- Hinge pin for the leg joints of a toy robot, twelve in each: 1,200,000 a year.
- Distances count from the joint's middle, along the hinge axis.
- In the middle is a plastic lug, 5.6 mm wide, with a 1.975 mm hole. The pin must not turn or wander in it.
- On each side an acetal eye spans 2.95 to 6.0 mm, with a 2.2 mm hole. The eyes swing up to 18° each way about the pin, 80 times a minute.
- The joint is assembled from one side only.
- The leg's cover leaves 9 mm free on either side.
- Load: about 40 N across the pin when a child forces the leg to its stop.
- Indoors, with a smear of grease.

With assembly from one side, a headed pin is the natural shape: it is pushed in from there, and nothing is needed at the far end. The press must stop with the underside of the head 6.15 mm from the middle: pushed on until the head arrives, the pin would clamp the eye against the lug. The shank is 2 mm across and 12.15 mm long, so it fills both eyes and leaves them 0.15 mm of end play. The head, 3.2 mm across and 0.8 mm high, covers the 2.2 mm hole and ends 6.95 mm from the middle, inside the cover.

The shank is 0.025 mm larger than the lug's hole, and a knurl on that length bites into the plastic. The eyes turn on the smooth ends.

The load shears the pin at both sides of the lug: 40 N / (2 x 3.14 mm²) = 6 MPa, little for steel. It also bends the pin: 20 N at the middle of each eye, 1.7 mm out from the lug, make 34 N mm, and over a section modulus of 0.785 mm³ that is 43 MPa, still little. At over a million a year, cold heading from C10C wire forms shank and head in moments with no chips. Nickel plating protects it.

The part in build123d (millimetres):

```python
"""Leg pin. Its point is at z = 0, and the joint's middle at z = 6.
Knurled where it sits in the lug, from z = 3.2 to 8.8, and 2.15 across there, so that it still passes the eye. The knurl is not drawn."""

from build123d import *

PLAY = 0.15  # end play under the head
PIN_D, PIN_L, PIN_HEAD_D, PIN_HEAD_H, PIN_EDGE = 2, 12, 3.2, 0.8, 0.2


def turned(plane, sketch, mode=Mode.ADD, arc=360):
    """A profile (radius, height), revolved about the plane's normal from its x axis on."""
    section = Plane(origin=plane.origin, x_dir=plane.x_dir, z_dir=-plane.y_dir)
    revolve(section * sketch, Axis(plane.origin, plane.z_dir), arc, mode=mode)


def outline(points, grow=0, corner=0):
    with BuildSketch() as sketch:
        Polygon(*(points if sum(a[0] * b[1] - a[1] * b[0] for a, b in zip(points, [*points[1:], points[0]])) > 0 else points[::-1]), align=None)
        if grow:
            offset(amount=grow, kind=Kind.INTERSECTION)
        if corner:
            fillet(sketch.vertices(), corner)
    return sketch.sketch


def pin_profile(length, d=PIN_D, head=False):
    """Half a section of a pin, from its point up."""
    r, edge, rim, top = d / 2, PIN_EDGE, PIN_HEAD_D / 2, length + PIN_HEAD_H
    end = [(r, length), (rim, length), (rim, top - edge), (rim - edge, top), (0, top)] if head else [(r, length - edge), (r - edge, length), (0, length)]
    return [(0, 0), (r - edge, 0), (r, edge), *end]


with BuildPart() as pin:
    turned(Plane.XY, outline(pin_profile(PIN_L + PLAY, head=True)))

result = pin.part
```
